- Closes one front corner of the window in a mobile robot's skirt. Left and right are wanted alike.
- Datum: middle of the base, heights from the floor.
- The skirt's inside faces lie 278.5 mm forward and 226.5 mm to the side, joined by a 33.5 mm radius.
- The window runs from height 41 to 163 and ends on the side 187 mm forward of the middle.
- A flat door, 1.5 mm thick and flush with the skirt's inside, ends 100 mm from the centre line.
- Base plates lie below height 26 and above 169. Castors swing to within 8 mm of the skirt's inside face.
- Feet and trolleys may knock it. 200 a year.

Seen from outside, the panel has to look like part of the skirt, so it lies against the skirt's inside and follows its corner. A 1.5 mm aluminium sheet is cut by laser and rolled once to a 33.5 mm outer radius, over twenty times its thickness, which this alloy takes without cracking. It is then tumbled and powder-coated.

It is 132 mm high and laps the window by 5 mm above, below and at its side end. That gives a strip to glue, and its top stays 1 mm under the upper base plate. Toward the door it stops at 100.4 mm, a 0.4 mm seam.

There are no holes and nothing marks top or bottom, so the left panel turned over is the right one. At 1.5 mm thick it keeps well clear of the castors.

The part in CadQuery (millimetres):

```python
"""Corner panel. The left one, about the height of its middle; turned over, it is the right one."""

import cadquery as cq

SEAM = 0.4  # between two covers
FAR = 600  # reaches past any piece

BASE_X, BASE_Y, BASE_CORNER = 228, 280, 35  # half width and half length
SKIRT_T = 1.5
WINDOW_Z = (41, 163)
WINDOW_END = -187
DOOR_X = 100
PANEL_LAP = 5
PANEL_H = WINDOW_Z[1] - WINDOW_Z[0] + 2 * PANEL_LAP


def rounded_block(inset):
    """The base's outline, moved in by inset, as high as the panel."""
    return (
        cq.Workplane("XY")
        .box(2 * (BASE_X - inset), 2 * (BASE_Y - inset), PANEL_H)
        .edges("|Z")
        .fillet(BASE_CORNER - inset)
    )


corner = (
    cq.Workplane("XY")
    .box(FAR, FAR, PANEL_H, centered=(False, False, True))
    .translate((DOOR_X + SEAM, WINDOW_END + PANEL_LAP - FAR, 0))
)

panel = rounded_block(SKIRT_T).cut(rounded_block(2 * SKIRT_T)).intersect(corner)

result = panel
```
